The lower of two plates, 35 mm apart, that tie a quadcopter's arms, legs, battery and payload together. From its centre, x across and y aft, in mm: each arm, on the diagonals, has four M3 screws 102 and 120 out and 12 to either side; legs use M3 at (±66, ±17) and (±88, ±17), with rib tenons 12 x 5 midway; the battery bay M3 from below at (±60, ±42) and (±60, ±93); the payload M4 at (±58, ±29). A power board needs M3 on a 72 square, and two units M3 from above: 72 x 48 about (-4, 102) and 56 x 38 about (0, -98). Up past the plate come two battery leads, 6.3 thick, at (47, 131) and (47, 137), a thin aerial lead at each of (±88, 43), and the M16 body of the payload's socket at (-84, -45). Two battery hooks at x = ±36 drop in behind y = -118.5 and pull forward with 128 N each. The drawer limits it to y = -124. An arm pulls with 580 N; a hard touchdown governs. 100 a year, outdoors.

Flight barely loads this plate: even if only a strip 34 mm wide carries the 580 N, beside a 16 mm lightening hole that is 580/(18 x 2.5) = 13 MPa. The touchdown decides. I estimate 360 MPa at most, still to be tested, so I take 7075-T6, which yields at 503 MPa, 2.5 mm thick.

It is flat, so it is laser cut and anodised. Sixteen holes of 4.2 mm take self-clinching nuts for the bay and the two units, where no hand reaches a loose nut once the frame is closed. The other M3 holes are 3.4 mm.

Slots of 12.2 x 5.2 mm stand the leg ribs upright until the upper plate is on. The hook slots are 5 x 8 mm and leave 4.5 mm of plate in front; in shear, 128 N over two sections of 4.5 x 2.5 mm is 6 MPa. Windows with 3.5 mm corners save mass between the load paths.

CAD program (CadQuery, mm):

```python
"""Lower plate."""

import math
import cadquery as cq

ARM_ANGLES = (45, 135, 225, 315)
HINGE_R = 152  # centre to hinge pin
CLEAR = {2: 2.4, 2.5: 2.9, 3: 3.4, 4: 4.5}
PLATE_T = 2.5
LOWER_PLAN = [(46, -123), (52, -116), (72, -108), (108, -72), (95, -44), (95, 44), (108, 72), (72, 108), (52, 116), (46, 134)]
BASE_SCREWS = [(x, y) for x in (-50, -32) for y in (-12, 12)]  # from the hinge pin
RIB_AT = (77, 17)
RIB_PITCH = 22
RIB_TENON, TENON_PLAY = (12, 5, 2), 0.2  # stands a rib in the lower plate
LEG_SCREWS = [(RIB_AT[0] + i * RIB_PITCH / 2, j * RIB_AT[1]) for i in (-1, 1) for j in (-1, 1)]
POWER_BOARD_PITCH = 72
COMPUTER_X = -4
COMPUTER_Y = 102
COMPUTER_PITCH = (72, 48)
LINK_Y = -98
LINK_PITCH = (56, 38)
PORT_AT = (-84, -45)
PORT_THREAD = 16
LEAD_LANE = 47  # the two battery leads run one above the other
LOWER_WINDOWS = [(LEAD_LANE + 5, 128, 26, 26), (0, 0, 58, 62), (COMPUTER_X, COMPUTER_Y, 56, 44), (0, LINK_Y, 42, 34),
                 *((side * x, y, width, length) for side in (-1, 1) for x, y, width, length in ((42, -90, 10, 34), (44, 0, 14, 36), (23, -56, 28, 22), (23, 56, 28, 22)))]
WINDOW_R, CLINCH_NUT = 3.5, (4.2, 1.4, 6.3, 1.5)  # shank and body of a self-clinching nut M3: across, high
BAY_SCREWS = [(x, y) for x in (-60, 60) for y in (-93, -42, 42, 93)]
AERIALS = [(-88, 43), (88, 43)]
PAYLOAD_FIXING = (116, 58)
SLIDE_PLAY = 0.4
LATCH_AT = (-134.5, -19.5)
LATCH_X = 36
HOOK_Y = 16.4
HOOK_SLOT = (5, 8)
BASE_WINDOWS = (-41, 20, 16)


def grid(pitch_x, pitch_y, y=0, x=0):
    """Four places on a rectangle."""
    return [(x + i * pitch_x / 2, y + j * pitch_y / 2) for i in (-1, 1) for j in (-1, 1)]


def polar(radius, angle):
    return radius * math.cos(math.radians(angle)), radius * math.sin(math.radians(angle))


def on_arm(angle, x, y):
    """A place beside an arm, x from the centre, in the body's plan."""
    (a, b), (c, d) = polar(x, angle), polar(y, angle + 90)
    return a + c, b + d


def mirrored(half):
    return [*half, *((-x, y) for x, y in reversed(half))]


BASE_HOLES = [on_arm(a, HINGE_R + x, y) for a in ARM_ANGLES for x, y in BASE_SCREWS]
LEG_HOLES = [(side * x, side * y) for side in (1, -1) for x, y in LEG_SCREWS]
POWER_HOLES, UNIT_HOLES = grid(POWER_BOARD_PITCH, POWER_BOARD_PITCH), grid(*COMPUTER_PITCH, COMPUTER_Y, COMPUTER_X) + grid(*LINK_PITCH, LINK_Y)
BASE_LIGHTENING = [on_arm(a, HINGE_R + BASE_WINDOWS[0], 0) for a in ARM_ANGLES]
RIBS = grid(2 * RIB_AT[0], 2 * RIB_AT[1])
PAYLOAD_POSTS = grid(*PAYLOAD_FIXING)


def window(x, y, width, length, radius=WINDOW_R):
    """A cutter with rounded corners, as high as the plate."""
    return (
        cq.Workplane("XY")
        .box(width, length, PLATE_T, centered=(True, True, False))
        .edges("|Z")
        .fillet(radius)
        .translate((x, y, 0))
    )


ways = [(x, y + 3, 8, 14) for x, y in AERIALS]

plate = (
    cq.Workplane("XY")
    .polyline(mirrored(LOWER_PLAN))
    .close()
    .extrude(PLATE_T)
    .edges("|Z")
    .fillet(5)
)

plate = plate.cut(
    cq.Workplane("XY").pushPoints(PAYLOAD_POSTS).circle(CLEAR[4] / 2).extrude(PLATE_T)
)
plate = plate.cut(
    cq.Workplane("XY")
    .pushPoints(RIBS)
    .slot2D(RIB_TENON[0] + TENON_PLAY, RIB_TENON[1] + TENON_PLAY)
    .extrude(PLATE_T)
)
plate = plate.cut(
    cq.Workplane("XY").pushPoints(BASE_LIGHTENING).circle(BASE_WINDOWS[2] / 2).extrude(PLATE_T)
)

# round-ended notch for the payload socket
plate = plate.cut(
    cq.Workplane("XY")
    .center(PORT_AT[0] - PORT_THREAD, PORT_AT[1])
    .slot2D(2 * PORT_THREAD + PORT_THREAD + 2, PORT_THREAD + 2)
    .extrude(PLATE_T)
)

# for the latch's hooks
for side in (-1, 1):
    plate = plate.cut(
        window(side * LATCH_X, LATCH_AT[0] + HOOK_Y - SLIDE_PLAY + HOOK_SLOT[1] / 2, *HOOK_SLOT, 0.8)
    )

plate = plate.cut(
    cq.Workplane("XY")
    .pushPoints(BASE_HOLES + LEG_HOLES + POWER_HOLES)
    .circle(CLEAR[3] / 2)
    .extrude(PLATE_T)
)
plate = plate.cut(
    cq.Workplane("XY")
    .pushPoints(BAY_SCREWS + UNIT_HOLES)
    .circle(CLINCH_NUT[0] / 2)
    .extrude(PLATE_T)
)
for place in LOWER_WINDOWS + ways:
    plate = plate.cut(window(*place))

result = plate
```
